- Stops a live screw or dowel from touching the bearing ring that it passes through.
- Inside: an M10 screw, or a 10 mm steel dowel.
- Outside: 14.2 mm holes in line through three parts, 3 mm, 40.5 mm and 5 mm thick, 48.5 mm in all. Steel faces close both ends.
- It must take none of the screw's 24 kN clamp force; the two thin outer parts are there for that.
- Welding voltage only, in a dry joint close to warm steel.
- Each machine uses 18, so 1,800 a year.

Only separation is asked for, so a plain tube does it. Wound phenolic laminate tube is sold by length; sawing it gives the finished part with no moulding tool, even at 1,800 a year.

The outside is 14 mm, which slides into the 14.2 mm holes even if the three parts sit slightly out of line. The bore is 10.5 mm, so it passes both the screw and the dowel, and one part serves all 18 places. That leaves a wall of 1.75 mm.

Length matters most. At 48 mm it is 0.5 mm shorter than the stack, so the steel faces can't squeeze it and the clamp force stays in the flat insulators. It still reaches through the whole bearing ring and into the insulators at both ends, so the live steel never faces the ring's bare bore.

The model, in OpenSCAD:

```openscad
// Insulating bush.

$fn = 96;

BUSH_D = 14;
BUSH_BORE = 10.5;
BUSH_LENGTH = 48;

eps = 0.01;

module ring(inside, outside, height) {
    difference() {
        cylinder(d = outside, h = height);
        translate([0, 0, -eps])
            cylinder(d = inside, h = height + 2 * eps);
    }
}

module insulating_bush() {
    ring(BUSH_BORE, BUSH_D, BUSH_LENGTH);
}

insulating_bush();
```
